Robot elbow: carries the J3 and J4 drives. Origin on J3; x forward, y across, z up.

- J3 reducer: seat y −62, flange Ø190, pilot Ø156 × 36, sixteen M8 on 175
- J3 motor: seat y 45, pilot 95, four M8 on 130, O-ring; grease plug (0, 45, 66)
- J4 reducer: axis z 235, seat x 173, flange Ø147, body Ø115 × 32.5, twelve M5 on 132
- J4 motor, 60 square × 112 long, on a plate 88 wide × 82 high: rear-facing seats x 108; M5 at y ±36.5, z 177/194; leaves rearwards
- Rear cover: centre (−30, 0, 176), leaning 25.5°, six M4 at ±50 by 0/±62
- Conduit flange (75, −82, 192): bore 36, M5 at 54 × 46; M25 gland (67, 66, 122); M6 clip (−33, 81, −122)
- User pad (120, 0, 328): M6 at 44 × 30
- Two 40 mm stop buffers circle J3 at radius 140, y −80 to −62; 11.5 kN
- 6 mm zero grooves at J3, J4
- Loads: J3 1,020 N m peak; 555 bending at J4
- 300 yearly

Two drives at right angles, one above the other, suggest a barrel for J3 and a hollow leg that bends forward into a round collar for J4. I sand-cast both as one piece in heat-treated A356. Two cores shape the rooms inside. The two stop ears begin 35 and 50 mm off the mould's parting at y 0 and would lock the pattern in the sand, so a small core goes behind each. Four cores and a milled finish suit 300 a year.

The barrel is 232 mm across. Its rim stands round the reducer's flange and backs two cast ears that meet the stop buffers. A 10 mm root radius eases the stress where each ear joins the barrel.

The leg has 7 mm walls and holds the J4 motor. A 90 × 126 window behind the cover lets motor, plate and belt come out. The motor's plate sits on a lug at each side wall, which leaves the middle free for the belt.

The J3 pilot is bored 6 mm past the reducer, into the grease room, so no lip is left. Conduit flange, gland and user pad get raised bosses, which give their threads depth that the thin wall lacks.

The part in build123d (millimetres):

```python
"""Elbow housing."""

import math
from functools import cache
from types import SimpleNamespace as Sizes
from build123d import *

ELBOW_OFFSET = 235  # J3 to the J4 axis
STOCK = 3  # on cast faces that are machined
DRAFT = 1.5
LEAD_IN = 0.8  # chamfer of seats and pilots
DRILL_POINT = 140
ZERO_WIDTH = 6  # an axis stands at zero when a gauge of this size fits the groove or hole in both of its links
PITCH = {3: 0.5, 4: 0.7, 5: 0.8, 6: 1, 8: 1.25, 10: 1.5, 12: 1.75, 16: 2}
TAP_DRILL = {3: 2.5, 4: 3.3, 5: 4.2, 6: 5, 8: 6.8, 10: 8.5, 12: 10.2, 16: 14}
UP = (0, 0, 1)
NEAR = (0, -1, 0)
FAR = (0, 1, 0)
FRONT = (1, 0, 0)
BACK = (-1, 0, 0)
UNDER = (Align.CENTER, Align.CENTER, Align.MAX)
FLIP = Rot(180, 0, 0)


def spot(x, y, z, out):
    """A place on a face; its z points out of the metal."""
    return Location(Plane((x, y, z), x_dir=(0, 1, 0) if out[0] else (1, 0, 0), z_dir=out))


def polar(r, angle):
    return r * math.cos(math.radians(angle)), r * math.sin(math.radians(angle))


def ring(face, pcd, count, start=0):
    """Places evenly round a bolt circle."""
    return [face * Pos(*polar(pcd / 2, start + 360 * k / count)) for k in range(count)]


def corners(face, along, across):
    return [face * Pos(i * along / 2, j * across / 2) for i, j in ((1, 1), (-1, 1), (-1, -1), (1, -1))]


def zero_mark(floor, turn, length, depth):
    """A groove that starts at that place on its floor and runs towards turn."""
    return Sizes(floor=floor * Rot(0, 0, turn), length=length, depth=depth)


RV40 = Sizes(flange=190, thick=20, pcd=175, count=16, start=0, screw=8, sunk=0, pilot=156, back=36, nose=150, nose_z=28, carrier=124, face=36,
             posts=2, cluster=[(48, -25), (48, 0), (48, 25)], dowel=(50, 57), ratio=153, grams=9300, rated=412)
PILOT_RUN_OUT = 6  # the J3 pilot is bored so far past the reducer's back, out into the grease room
FACE_GROOVE = (3.4, 2)
M110 = Sizes(frame=110, flange=14, pilot=95, pilot_z=5, pcd=130, screw=8, shaft=19, shaft_z=55, key=(6, 32), stator=112, brake=38, encoder=30, seal=(100, 2.5),
             grams=6200, torque=5, name="AC servo motor 110 frame, 220 V 1.5 kW 3000 rpm (4000 at most), oil seal, thermal protector, 24 V brake, 17-bit absolute encoder")
J4_UNIT = Sizes(flange=147, thick=11, pcd=132, count=12, body=115, back=32.5, top=21, face=25, output=97, out_pcd=72, bore=36, shaft=44,
                hub=54, hub_z=-39.5, hub_pcd=45, dowel=15, ratio=50)
BELT_PITCH = 5
SMALL_TEETH, J4_TEETH = 24, 48
J4_BELT = 62


def belt_centres(teeth, first, second):
    """The distance between two pulleys that a belt of so many teeth spans."""
    r1, r2, c = first * BELT_PITCH / math.tau, second * BELT_PITCH / math.tau, teeth * BELT_PITCH / 3
    for _ in range(20):
        a = math.asin((r1 - r2) / c)
        c = (teeth * BELT_PITCH - r1 * (math.pi + 2 * a) - r2 * (math.pi - 2 * a)) / (2 * math.cos(a))
    return round(c, 2)


def motor_places(motor, face):
    return ring(face, motor.pcd, 4, 45)


SEAT_Y = -62  # where the J3 reducer sits on the barrel
J3_GAUGE = (26, 109)  # where the gauge pin of J3 lies, behind the axis and below it
ELBOW_R, ELBOW_FAR, ELBOW_WALL = 116, 80, 7
LEG_BACK, LEG_FRONT, LEG_BACK_BEND, LEG_FRONT_BEND, LEG_START, LEG_END = -101, 61, 78, 56, 25, 184
LEG_HALF, LEG_CORNERS, TUBE_R = 55, (22, 50), 78  # half width and corner radii at the barrel; radius at the collar
LEG_TILT = 25.5  # from square to the forearm
COLLAR_R, COLLAR_X = 81, (168, 191)
J4_SEAT_X, BULKHEAD_X = 173, 152
J4_RECESS = J4_UNIT.flange + 2
J3_MOTOR_Y, ELBOW_POCKET, LEG_FLOOR = 45, 95, 104
J3_RECESS, J3_MOTOR_FACE = RV40.flange + 2, 2 * ELBOW_POCKET - 14  # machined diameters
ELBOW_ROOM = [(75, -25), (96, -14), (96, 19), (90, 25), (44, 25)]  # radius, y
EARS = (([(-49, 96), (-64, 136), (-56, 140), (4, 108)], -50), ([(105, 13), (145, 13), (145, 23), (90, 68)], -35))  # J3 hard stops: outline and far side
ELBOW_NEAR, EAR_CORNER, EAR_ROOT = -78, 2.5, 10  # the barrel's rim stands round the reducer's flange, flush with the ears, and backs them; the ears' radii
ELBOW_PAD, ELBOW_PAD_SIZE = spot(120, 0, 328, UP), (64, 50)
ELBOW_PAD_HOLES = corners(ELBOW_PAD, 44, 30)
ZERO_MARK, ZERO_MARK_R, TOP_MARK, TOP_MARK_R = 22, 87, 12, 85  # the blocks under and over the J4 ring: width, and reach from the axis
J4_GAUGE_R = 82
ELBOW_ZEROS = (zero_mark(spot(-J3_GAUGE[0], ELBOW_NEAR + 9, -J3_GAUGE[1], NEAR), math.degrees(math.atan2(-J3_GAUGE[1], -J3_GAUGE[0])), 5, 9),
               zero_mark(spot(COLLAR_X[1] - 10, 0, ELBOW_OFFSET - J4_GAUGE_R, FRONT), -90, 8, 10))  # J3, J4
J3_SEAT = spot(0, SEAT_Y, 0, NEAR)
J3_MOTOR = spot(0, J3_MOTOR_Y, 0, FAR)
J4_SEAT = spot(J4_SEAT_X, 0, ELBOW_OFFSET, FRONT)
J3_CASE_HOLES = ring(J3_SEAT, RV40.pcd, RV40.count, RV40.start)
J4_CASE_HOLES = ring(J4_SEAT, J4_UNIT.pcd, J4_UNIT.count, 15)
J3_FILL = [J3_MOTOR * Pos(0, -66)]
INLET, INLET_SIZE, INLET_BORE = spot(75, -82, 192, NEAR), (68, 60), 36
INLET_HOLES = corners(INLET, 54, 46)
OUTLET, OUTLET_BOSS, OUTLET_SEAT = spot(67, 66, 122, FAR), 46, 50  # M25 x 1.5
CLIP_LUG, CLIP_LUG_TURN, CLIP_LUG_Y = [(102, -13), (138, -5), (138, 5), (102, 13)], 255, (-10, ELBOW_FAR + 1)  # radius and angle of its corners; its place round J3; its two ends
ELBOW_CLIP_HOLE, ELBOW_CLIP_SEAT = Rot(0, -CLIP_LUG_TURN, 0) * spot(126, CLIP_LUG_Y[1], 0, FAR), 60
HATCH = Rot(0, LEG_TILT, 0) * spot(-103, 0, 146, BACK)  # square to the leg
HATCH_SIZE = (110, 152)
HATCH_WINDOW = (90, 126)
HATCH_HOLES = [HATCH * Pos(x, y) for x in (-50, 50) for y in (-62, 0, 62)]
J4_CENTRES = belt_centres(J4_BELT, J4_TEETH, SMALL_TEETH)
MOTOR_PLATE = 5
J4_MOTOR_X = 103
J4_MOTOR = spot(J4_MOTOR_X, 0, ELBOW_OFFSET - J4_CENTRES, FRONT)
J4_PLATE_SLOTS = [(side * 36.5, up) for side in (-1, 1) for up in (4, 21)]  # from the motor's axis
LUG_PAD, LUG_SEAT, LUG_THICK, LUG_RELIEF = 14, 16, 10, 1.5
LUG_HOLES = [J4_MOTOR * Pos(*slot, MOTOR_PLATE) * FLIP for slot in J4_PLATE_SLOTS]


class Bore(BasePartObject):
    """A flat-bottomed hole or seat, down from each place, with a lead-in."""

    def __init__(self, d, depth, lead=0.0, above=0.0, mode=Mode.ADD):
        mouth = [(d / 2, -lead), (d / 2 + lead, 0)] if lead else []
        super().__init__(turned([(0, -depth), (d / 2, -depth), *mouth, *([(d / 2 + lead, above)] if above or not lead else []), (0, above)]), mode=mode)


class Drilled(BasePartObject):
    """A blind hole that ends in the drill's point; reamed: its size and depth after reaming."""

    def __init__(self, d, depth, reamed=None, mode=Mode.ADD):
        point = d / 2 / math.tan(math.radians(DRILL_POINT / 2))
        mouth = [(d / 2, -reamed[1]), (reamed[0] / 2, -reamed[1]), (reamed[0] / 2, 0)] if reamed else [(d / 2, 0)]
        super().__init__(turned([(0, -depth - point), (d / 2, -depth), *mouth, (0, 0)]), mode=mode)


class Tapped(Drilled):
    """A blind thread, drilled three pitches deeper."""

    def __init__(self, d, depth):
        super().__init__(TAP_DRILL[d], depth + 3 * PITCH[d], (d, depth))


class Pocket(BasePartObject):
    """A rectangle with round corners, down from each place."""

    def __init__(self, size, corner, depth, above=0.0, mode=Mode.ADD):
        with BuildSketch(Plane.XY.offset(-depth)) as outline:
            RectangleRounded(*size, corner)
        super().__init__(Solid.extrude(outline.sketch.face(), (0, 0, depth + above)), mode=mode)


def zero_groove(mark):
    with BuildSketch() as floor:
        with Locations((mark.length / 2, 0)):
            SlotCenterToCenter(mark.length, ZERO_WIDTH)
    return mark.floor * Solid.extrude(floor.sketch.face(), (0, 0, mark.depth + 1))


def face_groove(seal):
    """For an O-ring of that bore and cord, down from z = 0."""
    return tube(seal[0], seal[0] + 2 * FACE_GROOVE[0], -FACE_GROOVE[1], 0)


def half_section(points, rounds=()):
    """A face in the XZ plane from (radius, z) points; rounds: (index of a point, radius)."""
    face = Face(Wire.make_polygon([(r, 0, z) for r, z in points]))
    for k, radius in rounds:
        face = face.fillet_2d(radius, [face.vertices().sort_by_distance((points[k][0], 0, points[k][1]))[0]])
    return face


def turned(points, rounds=()):
    return Solid.revolve(half_section(points, rounds), 360, Axis.Z)


def barrel(x, z, points, rounds=()):
    """A body of revolution about a line along y, from (radius, y) points."""
    return spot(x, 0, z, FAR) * turned(points, rounds)


def lean(height):
    return abs(height) * math.tan(math.radians(DRAFT))


def outline(points, corner=0.0):
    anticlockwise = sum(a[0] * b[1] - a[1] * b[0] for a, b in zip(points, [*points[1:], points[0]])) > 0
    face = Face(Wire.make_polygon([(*p, 0) for p in (points if anticlockwise else points[::-1])]))
    return face.fillet_2d(corner, face.vertices()) if corner else face


def drafted_box(a, b, back, front=None, draft=DRAFT):
    """A rounded section 2 a by 2 b whose sides lean in from the parting, y = 0."""
    edges, ends, tilt = [], [], math.radians(90 - draft)
    for sx, sy in ((1, 1), (-1, 1), (-1, -1), (1, -1)):
        corner, radius = Vector(sx * (a - b / math.tan(tilt)), sy * b), (front or back) if sx > 0 else back
        ways = [(Vector(sx * a, 0) - corner).normalized(), Vector(-sx, 0)][::sx * sy]
        reach, handle = radius * math.tan(tilt / 2), radius * 4 / 3 * math.tan(tilt / 4)
        ends.append([corner + way * reach for way in ways])
        edges.append(Edge.make_bezier(ends[-1][0], corner + ways[0] * (reach - handle), corner + ways[1] * (reach - handle), ends[-1][1]))
    for k, ridge in enumerate(([], [(-a, 0)], [], [(a, 0)])):
        run = [ends[k][1], *(ridge if draft else []), ends[(k + 1) % 4][0]]
        edges += [Edge.make_line(p, q) for p, q in zip(run, run[1:])]
    return Face(Wire(edges))


def tapered(face, height, draft=DRAFT):
    """A prism up from the XY plane, with draft."""
    return Solid.extrude_taper(face, (0, 0, height), draft)


def lug(points, corner, near, far):
    """A boss drawn in x and z that runs from the parting, y = 0, to both sides with draft."""
    return (spot(0, 0, 0, NEAR) * tapered(outline(points, corner), -near)).fuse(spot(0, 0, 0, FAR) * tapered(outline([(x, -z) for x, z in points], corner), far))


def rounded(size, corner):
    return outline([(i * size[0] / 2, j * size[1] / 2) for i, j in ((1, 1), (-1, 1), (-1, -1), (1, -1))], corner)


def grown(size, by):
    return size[0] + 2 * by, size[1] + 2 * by


def leg_edge(offset, z, bend):
    """The leg's back or front in the middle plane: up from the barrel, round the bend, into the collar."""
    start = (Rot(0, LEG_TILT, 0) * Pos(offset, 0, LEG_START)).position
    with BuildLine() as edge:
        FilletPolyline(start, (start.X + (z - start.Z) * math.tan(math.radians(LEG_TILT)), 0, z), (LEG_END, 0, z), radius=bend)
    return edge.wire()


def leg_sections(wall, count=13):
    back = leg_edge(LEG_BACK + wall, ELBOW_OFFSET + TUBE_R - wall, LEG_BACK_BEND - wall)
    front = leg_edge(LEG_FRONT - wall, ELBOW_OFFSET - TUBE_R + wall, LEG_FRONT_BEND + wall)
    for k in range(count):
        t = k / (count - 1)
        a, b = back @ t, front @ (1.75 * t - 0.75 * t * t)
        grow, round_off = [(u := min(max((t - start) / (end - start), 0), 1)) ** 2 * (3 - 2 * u) for start, end in ((0.1, 1), (0.3, 0.95))]
        half = LEG_HALF + (TUBE_R - LEG_HALF) * grow
        corner = [r + (half - 3 - r) * round_off - wall for r in LEG_CORNERS]
        across = (b - a).normalized()
        yield Plane((a + b) / 2, x_dir=across, z_dir=across.cross(Vector(FAR))) * drafted_box((b - a).length / 2, half - wall, *corner, draft=0 if wall else DRAFT)


def ear_outline(points, far):
    """An ear at its far side; the face that the buffer meets is blended into a disc that lies just inside the barrel."""
    with BuildSketch() as ear:
        add(outline(points, EAR_CORNER))
        Circle(ELBOW_R - lean(far) - 0.4)
        fillet(ear.vertices().sort_by_distance(Vector(points[0]))[0], EAR_ROOT)
    return ear.face()


@cache
def elbow_outside():
    r, near, axis = ELBOW_R, ELBOW_NEAR, Pos(0, 0, ELBOW_OFFSET) * Rot(0, 90, 0)
    with BuildPart() as elbow:
        loft(list(leg_sections(0)))
        add(barrel(0, 0, [(0, near), (r - lean(near), near), (r, 0), (r - lean(ELBOW_FAR), ELBOW_FAR), (0, ELBOW_FAR)], [(3, 8)]))
        fillet(elbow.edges(Select.NEW), 5)
        end = COLLAR_X[1] + STOCK
        add(axis * turned([(0, COLLAR_X[0] - 4), (COLLAR_R - 6, COLLAR_X[0] - 4), (COLLAR_R, COLLAR_X[0] + 1), (COLLAR_R, end), (0, end)], [(2, 3)]))
        x, top, (long, wide) = ELBOW_PAD.position.X, ELBOW_PAD.position.Z + STOCK, ELBOW_PAD_SIZE
        add(lug([(x - long / 2, 295), (x + long / 2, 295), (x + long / 2, top), (x - long / 2, top)], 2, -wide / 2, wide / 2))
        for reach, half in ((-ZERO_MARK_R, ZERO_MARK / 2), (TOP_MARK_R, TOP_MARK / 2)):  # the blocks at the J4 ring
            z, inner = ELBOW_OFFSET + reach, ELBOW_OFFSET + math.copysign(COLLAR_R - 6, reach)
            add(lug([(174, z), (end - 1, z), (end - 1, inner), (174, inner)], 2, -half, half))
        hatch = [(HATCH * Pos(0, side * HATCH_SIZE[1] / 2, out)).position for side, out in ((-1, -34), (1, -34), (1, STOCK + 1.5), (-1, STOCK + 1.5))]
        add(lug([(p.X, p.Z) for p in hatch], 3, -HATCH_SIZE[0] / 2 - 0.5, HATCH_SIZE[0] / 2 + 0.5))
        add(INLET * Pos(0, 0, -36) * tapered(rounded(grown(INLET_SIZE, 4), 12), 36 + STOCK, 5))
        with Locations(OUTLET * Pos(0, 0, STOCK)):
            Cone(OUTLET_BOSS / 2 + 3, OUTLET_BOSS / 2, 26, align=UNDER)
        for ear, far in EARS:
            add(spot(0, far, 0, NEAR) * tapered(ear_outline(ear, far), far - near))
        add(lug([polar(reach, CLIP_LUG_TURN + turn) for reach, turn in CLIP_LUG], 6, CLIP_LUG_Y[0], CLIP_LUG_Y[1] + STOCK))
    return elbow.part


@cache
def elbow_rooms():
    """Inside the leg with its openings, and behind the J3 reducer with the pocket of its motor."""
    with BuildPart() as leg:
        loft(list(leg_sections(ELBOW_WALL)))
        split(bisect_by=Plane.YZ.offset(BULKHEAD_X), keep=Keep.BOTTOM)
        with Locations(HATCH):
            Pocket(HATCH_WINDOW, 12, 30, 30)
        with Locations(J3_SEAT):
            Cylinder(LEG_FLOOR, 150, align=UNDER, mode=Mode.SUBTRACT)
        with Locations(J4_SEAT):
            Bore(J4_UNIT.body - 2 * STOCK, 40, above=55)
        with Locations(INLET):
            Bore(INLET_BORE - 2 * STOCK, 42, above=30)
        for low, high in (LUG_HOLES[:2], LUG_HOLES[2:]):  # the two lugs, each with two pads
            inner, span = abs(low.position.Y) - LUG_PAD / 2 - 1, high.position.Z - low.position.Z
            with Locations(spot(low.position.X + LUG_RELIEF, math.copysign(inner + 25, low.position.Y), low.position.Z + span / 2, BACK)):
                Pocket((50, span + LUG_PAD + 2), LUG_PAD / 2 + 1, LUG_THICK - LUG_RELIEF, mode=Mode.SUBTRACT)
        with Locations(LUG_HOLES):
            Bore(LUG_PAD, LUG_RELIEF + 1, above=STOCK, mode=Mode.SUBTRACT)
    floor, seat, recess = J3_MOTOR_Y + STOCK, SEAT_Y - STOCK, J3_RECESS / 2 - STOCK
    drive = barrel(0, 0, [(0, -110), (recess + 1, -110), (recess, seat), (ELBOW_ROOM[0][0], seat), *ELBOW_ROOM, (ELBOW_ROOM[-1][0], floor), (ELBOW_POCKET, floor), (ELBOW_POCKET + 2, 108), (0, 108)],
                   [(2, 3), (5, 6), (10, 5)])
    return leg.part, drive


def hatch_seat():
    return HATCH * rounded((HATCH_SIZE[0] + 3, HATCH_SIZE[1] + 20), 11)


def tube(bore, outside, start, end):
    return turned([(bore / 2, start), (outside / 2, start), (outside / 2, end), (bore / 2, end)])


with BuildPart() as elbow:
    add(elbow_outside())
    add(elbow_rooms(), mode=Mode.SUBTRACT)
    split(bisect_by=Plane.YZ.offset(COLLAR_X[1]), keep=Keep.BOTTOM)
    split(bisect_by=Plane(ELBOW_PAD), keep=Keep.BOTTOM)
    split(bisect_by=Plane(INLET), keep=Keep.BOTTOM)
    with BuildPart(mode=Mode.SUBTRACT):  # seats and holes
        extrude(hatch_seat(), amount=30, dir=HATCH.z_axis.direction)
        with Locations(J3_SEAT):
            Bore(J3_RECESS, 0, above=SEAT_Y - ELBOW_NEAR)
            Bore(RV40.pilot, RV40.back + PILOT_RUN_OUT, LEAD_IN)
        with Locations(J3_MOTOR):
            Bore(J3_MOTOR_FACE, 0, above=6)
            Bore(M110.pilot, J3_MOTOR_Y - ELBOW_ROOM[-1][1] + 1, LEAD_IN)
        add([J3_MOTOR * face_groove(M110.seal), *[zero_groove(mark) for mark in ELBOW_ZEROS]])
        with Locations(J4_SEAT):
            Bore(J4_RECESS, 0, above=COLLAR_X[1] - J4_SEAT_X)
            Bore(J4_UNIT.body, J4_UNIT.back + 2, LEAD_IN)
        with Locations(OUTLET):
            Bore(OUTLET_SEAT, 0, above=6)
            Bore(25, 24)
        with Locations(INLET):
            Bore(INLET_BORE, 40)
        with Locations(J3_CASE_HOLES):
            Tapped(RV40.screw, 17)
        with Locations(motor_places(M110, J3_MOTOR)):
            Tapped(M110.screw, 13)
        with Locations(J3_FILL):
            Bore(10, 24)
        with Locations(J4_CASE_HOLES):
            Tapped(5, 15.5)
        with Locations(INLET_HOLES):
            Tapped(5, 11)
        with Locations(LUG_HOLES):
            Bore(LUG_SEAT, 0, above=STOCK + 1)
            Bore(5, LUG_THICK + 1)
        with Locations(HATCH_HOLES):
            Tapped(4, 9)
        with Locations(ELBOW_CLIP_HOLE):
            Bore(ELBOW_CLIP_SEAT, 0, above=STOCK + 1)
        with Locations(ELBOW_PAD_HOLES + [ELBOW_CLIP_HOLE]):
            Tapped(6, 11)

result = elbow.part
```
